This panel closes the underside of a wall-mounted transfer switch and forms the lower side of its door frame. Measure x from the middle, y back from the front and z up from the underside.

- Steel side walls stand 248.2 mm apart inside; the back wall's inner face is at y = 139.1. Their corners have a 0.9 mm inside radius.
- The walls carry 24 mm front stiles, mitred at 45°, and upright door stops at y = 16 that reach in to x = ±90.
- The door opening starts at z = 24. The door hangs 2.5 mm above that, and a 2.5 mm probe must not get in.
- The door, under 1 kg, stands on a 4 mm pin with a 7.5 mm collar at x = -93, y = 7. The pin is welded to the door and painted with it.
- M25 glands: x = -48, 0 and 48, y = 100.
- Engine socket: 20 mm body at x = -82, y = 62, three M3 screws on a 32 mm circle, one toward +x.

Steel earth studs and a cable bracket are welded to the floor. Indoor use, 3,000 a year.

The panel has to be floor, sill and door stop at once, so it is one 0.91 mm DC01 sheet with three bends. Laser and press brake need no press tools, which suits 3,000 a year. The steel welds to the walls and is then powder coated.

From the floor the sheet rises 24 mm, runs back as the sill and turns up 11 mm as the stop. The door starts 2.5 mm above the sill, so the stop overlaps it by 8.5 mm and blocks a probe pushed through the gap. The stop is 179.5 mm long, which leaves 0.25 mm to each upright stop. The front corners are mitred to meet the stiles, and the rear corners have a 1 mm radius to clear the bends in the walls.

The hinge hole is 4.5 mm: 70 µm of paint all round leaves 4.36 mm, and the same paint brings the 4 mm pin to 4.14 mm. The 0.22 mm between them lets the door turn freely; a 4.3 mm hole would leave only 0.02 mm. The gland holes are 25.3 mm and the socket hole 20.5 mm, so both still pass their parts after coating. The socket's screw holes are 3.4 mm.

The part in build123d (millimetres):

```python
"""Bottom."""

from math import cos, radians, sin
from build123d import *

WIDTH = 250
DEPTH = 140
SHEET = 0.91
HALF, BEND = SHEET / 2, 2 * SHEET
FRAME, RECESS, LIP = 24, 16, 11
OPEN_X = WIDTH / 2 - FRAME
BACK_Y = DEPTH - SHEET
ENTRY_D, ENTRY_XS, ENTRY_Y = 25.3, (-48, 0, 48), 100  # gland holes M25
SOCKET_X, SOCKET_Y, SOCKET_D, SOCKET_CIRCLE = -82, 62, 20, 32
SOCKET_SCREWS = [(SOCKET_CIRCLE / 2 * cos(radians(a)), SOCKET_CIRCLE / 2 * sin(radians(a))) for a in (0, 120, 240)]
HINGE_X = -93
HINGE_Y = 7
PIN_HOLE = 4.5  # the 4 mm pin is painted too
CUT = Mode.SUBTRACT


def block(w, h, z0, z1, at=((0, 0),), draft=0, mode=Mode.ADD, plane=Plane.XY):
    """Rectangles sketched at z0 and extruded to z1, narrowing by the draft."""
    with BuildSketch(plane.offset(z0)) as sketch:
        with Locations(*at):
            Rectangle(w, h)
    extrude(sketch.sketch, z1 - z0, taper=draft, mode=mode)


def disc(d, z0, z1, at=((0, 0),), draft=0, mode=Mode.ADD, plane=Plane.XY):
    """Round bosses or holes of diameter d at z0, narrowing by the draft toward z1."""
    radii = (d / 2, d / 2 - abs(z1 - z0) * sin(radians(draft)))[:: 1 if z1 > z0 else -1]
    with Locations(plane.offset((z0 + z1) / 2)), Locations(*at):
        Cone(*radii, abs(z1 - z0), mode=mode) if draft else Cylinder(d / 2, abs(z1 - z0), mode=mode)


def folded(points, t, z0, z1, plane=Plane.XY):
    """Sheet folded along its middle line, from z0 to z1."""
    with BuildSketch(plane.offset(z0)) as section:
        with BuildLine():
            FilletPolyline(*points, radius=1.5 * t)
        trace(line_width=t)
    extrude(section.sketch, z1 - z0, dir=plane.z_dir)


def make_top():
    """The end panel with its rail of the frame; its outer face is z = 0."""
    inner, sill = WIDTH / 2 - SHEET, HALF - FRAME
    with BuildPart() as part:
        folded([(BACK_Y, -HALF), (HALF, -HALF), (HALF, sill), (RECESS + HALF, sill), (RECESS + HALF, -FRAME - LIP)], SHEET, -inner, inner, Plane.YZ)
        fillet(part.edges().filter_by(Axis.Z).group_by(Axis.Y)[-1], 1)
        with BuildSketch(Plane.XZ):  # mitres
            Polygon((OPEN_X, -2 * FRAME), (inner, -2 * FRAME), (inner, -BEND), (inner - SHEET, -BEND), (OPEN_X + BEND, BEND - FRAME), (OPEN_X, BEND - FRAME), align=None)
            mirror(about=Plane.YZ)
        extrude(amount=-2 * RECESS, mode=CUT)
        block(BEND, 2 * BEND, -BEND, 0, [(-inner, 0), (inner, 0)], mode=CUT)
        block(2 * LIP + 0.5, 4, -2 * FRAME, -BEND, [(-OPEN_X, RECESS), (OPEN_X, RECESS)], mode=CUT)  # room for the upright stops
        disc(PIN_HOLE, -FRAME, SHEET - FRAME, [(HINGE_X, HINGE_Y)], mode=CUT)
    return part.part


top = make_top()
with BuildPart() as part:
    add(top.mirror(Plane.XY))
    disc(ENTRY_D, 0, SHEET, [(x, ENTRY_Y) for x in ENTRY_XS], mode=CUT)
    disc(SOCKET_D + 0.5, 0, SHEET, [(SOCKET_X, SOCKET_Y)], mode=CUT)
    disc(3.4, 0, SHEET, [(SOCKET_X + x, SOCKET_Y + y) for x, y in SOCKET_SCREWS], mode=CUT)

result = part.part
```
